A removable cassette stretches eight silicone tubes round a pump's rotor. This tray holds their outlet ends and tips. Datum: middle of the face toward the rotor, at the tray's underside; y runs away from the rotor.

- Pump cheeks: 86 apart, each with a slot 4 deep and 5.2 high, level with the underside. The slots end flat at y 4 and are open beyond y 28. They locate the tray and take the tubes' pull.
- Tubes: 2.5 across, at x ±8, ±14, ±20, ±26, z 4.5; 2.4 N each. Blocks 5.6 wide, 6 long and 9.4 high pass the pull to the face's inside, from y 1.7.
- Two 1 mm wires leave the face at x ±39, z 9.7.
- Tip strip: 76 x 6 x 1.5, centred at y 36, top at z 14.5.
- Lid: on z 14.5, with 2.2 tapping screws at x ±36.5, y 11 and 26.

Tubes and wires are laid in from above. Autoclaved 50 times at 121 °C; 1,000 a year.

Steam at 121 °C and a steady pull rule out common plastics. PPSU keeps its stiffness there. It is injection moulded with 1.6 mm walls and 0.6° of draft.

The tray is 85.6 mm wide, so it slides between the cheeks with 0.2 mm a side. Ears 5 mm thick, 92.6 mm across their ends, run from y 4 to 26. Their front edges meet the slots' flat ends and fix the tips' place. The ears are cored to keep their walls even.

Each tube drops into an open notch in the face, 2.7 mm wide at the bottom, so a threaded tube needs no end pushed through and the mould no side core. The wall between notches is 3.3 mm wide. With 2.4 N acting 2.9 mm above the floor it sees about 5 MPa.

At 44 mm the tray reaches past the tip strip. Two ledges rise to z 13 under the strip's ends, and the lid closes on top of it. Four hollow bosses take the lid's screws.

The part in CadQuery (millimetres):

```python
"""Lower housing."""

import cadquery as cq

SPAN = 86
CASE_W, CASE_WALL, EAR_W, EAR_Y = SPAN - 0.4, 1.6, 92.6, (4, 16)
LOWER_L = 44
LOWER_H = 14.5
LOWER_EAR = 5
LOWER_EAR_Y = (EAR_Y[0], 26)
TUBE_D = 2.5
TUBE_Z = 4.5
WIRE_X = 39
WIRE_Z = 9.7
TUBES = [s * (8 + 6 * k) for s in (-1, 1) for k in range(4)[::s]]
TIP_ROW = 36
LOWER_SCREWS = [(x, y) for x in (-36.5, 36.5) for y in (11, 26)]


def patch(xs, ys, r=0):
    w, h = abs(xs[1] - xs[0]), abs(ys[1] - ys[0])
    sketch = cq.Sketch().push([(sum(xs) / 2, sum(ys) / 2)]).rect(w, h).reset()
    return sketch.vertices().fillet(r).reset() if r else sketch


def case_plan(length):
    """A housing from above: its face, which the tubes leave, lies on y = 0."""
    return patch((-CASE_W / 2, CASE_W / 2), (0, length), 2)


def case_tray(length, height, ear, ear_y, screws):
    inner, w = CASE_W / 2 - CASE_WALL, CASE_WALL
    tray = cq.Workplane("XY").placeSketch(case_plan(length)).extrude(height, taper=0.6)
    ears = (
        cq.Workplane("XY")
        .placeSketch(patch((-EAR_W / 2, EAR_W / 2), ear_y, 1))
        .extrude(ear, taper=0.6)
    )
    floor = cq.Workplane("XY").workplane(offset=w)
    pockets = floor.placeSketch(
        patch((-inner, inner), (w, length - w), 0.6),
        *[
            patch((s * (CASE_W / 2 + 0.2), s * (EAR_W / 2 - w)), (ear_y[0] + w, ear_y[1] - w))
            for s in (-1, 1)
        ],
    ).extrude(height, taper=-0.6)
    tray = tray.union(ears).cut(pockets)

    for x, y in screws:
        post = cq.Solid.makeCone(2.4, 2.2, height - w, cq.Vector(x, y, w))
        bore = cq.Solid.makeCone(0.8, 0.92, height - w, cq.Vector(x, y, w))
        tray = tray.union(cq.Workplane(obj=post)).cut(cq.Workplane(obj=bore))

    for x in TUBES:
        tray = tray.cut(notch(x, 0, TUBE_Z, TUBE_D))
    for s in (-1, 1):
        tray = tray.cut(notch(s * WIRE_X, 0, WIRE_Z, 1))
    return tray


def notch(x, y, z, d):
    """An open-topped seat for something round that passes a wall."""
    r = d / 2 + 0.1
    return (
        cq.Workplane("XZ")
        .workplane(offset=-y)
        .polyline([(x - r, z - d / 2), (x + r, z - d / 2), (x + r + 0.2, z + 12), (x - r - 0.2, z + 12)])
        .close()
        .extrude(CASE_WALL + 0.05, both=True)
    )


tray = case_tray(LOWER_L, LOWER_H, LOWER_EAR, LOWER_EAR_Y, LOWER_SCREWS)

# ledges under the tip band
ledges = (
    cq.Workplane("XY")
    .workplane(offset=CASE_WALL)
    .placeSketch(*[patch((s * 35.2, s * 36.8), (TIP_ROW - 4, TIP_ROW + 4)) for s in (-1, 1)])
    .extrude(LOWER_H - CASE_WALL - 1.5, taper=0.6)
)

result = tray.union(ledges)
```
